This is the winding shaft of a clockwork metronome. A key screwed into its right end turns it; it winds the mainspring's core and carries the free-running barrel. Positions are along the axis, rightward from the left plate's inner face.

- Left plate: bore 2.5 mm, from -1.5 to 0.
- Ratchet with spring core, fixed to the shaft: bore 2.9, from 0.15 to 4.75.
- Barrel, free to turn: bore 3.5, from 4.9 to 13.65.
- Right wall: bore 3.8, from 17.2 to 18.7.
- Case wall with the key's hole: starts at 19.6.
- Key: M2.5 × 0.45 right-hand, 4.5 long, its first 0.45 unthreaded, with a 3.5 mm shoulder that must seat.

Winding takes about 5 N mm, and the spring slips at about 1.25 N mm, so nothing higher arises. All running fits want about 0.06 mm. Indoor use; 60,000 a year.

The bores step up from left to right, so the shaft does too: 2.44, 3.0, 3.44 and 3.74 mm, with a 5 mm collar before the last. Stress is negligible at 5 N mm; the fits set the sizes.

The 3.0 mm length is knurled to drive the ratchet. The step up to 3.44 is the shoulder it is pressed against, which leaves the barrel 0.15 mm free on that side. The collar locates the barrel's other end and keeps 0.15 mm from the right wall.

The socket is drilled 2.05 mm and tapped 5.2 deep for the 4.5 mm key, with the drill running past 6 mm to leave room under the tap. Its mouth is opened to 2.6 mm for the first 0.5 mm, which clears the key's plain neck, so the shoulder seats.

Cold-heading steel C10C suits the upset collar and stepped blank. The knurl is rolled, only the socket needs the lathe, and nickel keeps off rust.

The model, in CadQuery:

```python
"""Arbor, with z along its axis toward the right. The left plate's inner face is at z = -8.6, so the brief's positions are z + 8.6.
Its hollow end is the winding socket. The ratchet is pressed on its knurl up to a shoulder, which leaves the barrel free."""

import cadquery as cq

WALL = 1.5
ARBOR_END = 10.8
NOSE_D = 3.8
COLLAR_D, COLLAR_X, JOURNAL_D, KNURL_D, TAIL_D, RUN, GAP = 5, 5.2, 3.5, 3, 2.5, 0.06, 0.15
KEY_THREAD, KEY_PITCH, SOCKET_DEPTH, SOCKET_DRILL, SOCKET_MOUTH = 2.5, 0.45, 5.2, 6.8, (2.6, 0.5)  # M2.5 x 0.45
CHASSIS_X = 10.1
PLATE_X = -8.6
BARREL_X = -2.8
WEB = 0.9
WALL_X = CHASSIS_X - WALL
SEAT_X = BARREL_X - WEB - GAP

ARBOR_TAIL, SHOULDER_X = PLATE_X - WALL, WALL_X - GAP


def arbor_profile():
    tail, journal, nose = ((d - RUN) / 2 for d in (TAIL_D, JOURNAL_D, NOSE_D))
    return [(0, ARBOR_TAIL), (tail - 0.2, ARBOR_TAIL), (tail, ARBOR_TAIL + 0.3), (tail, PLATE_X + GAP), (KNURL_D / 2, PLATE_X + GAP), (KNURL_D / 2, SEAT_X),
            (journal, SEAT_X), (journal, COLLAR_X), (COLLAR_D / 2, COLLAR_X), (COLLAR_D / 2, SHOULDER_X),
            (nose, SHOULDER_X), (nose, ARBOR_END - 0.2), (nose - 0.2, ARBOR_END), (0, ARBOR_END)]


drill = KEY_THREAD - KEY_PITCH
arbor = (
    cq.Workplane("XZ")
    .polyline(arbor_profile())
    .close()
    .revolve(360, (0, 0, 0), (0, 1, 0))
    .faces(">Z").workplane().hole(drill, SOCKET_DRILL - drill * 0.2)
    .faces(">Z").workplane().hole(KEY_THREAD, SOCKET_DEPTH)
    .faces(">Z").workplane().hole(*SOCKET_MOUTH)  # clears the key's plain neck, so that its shoulder seats
)

result = arbor
```
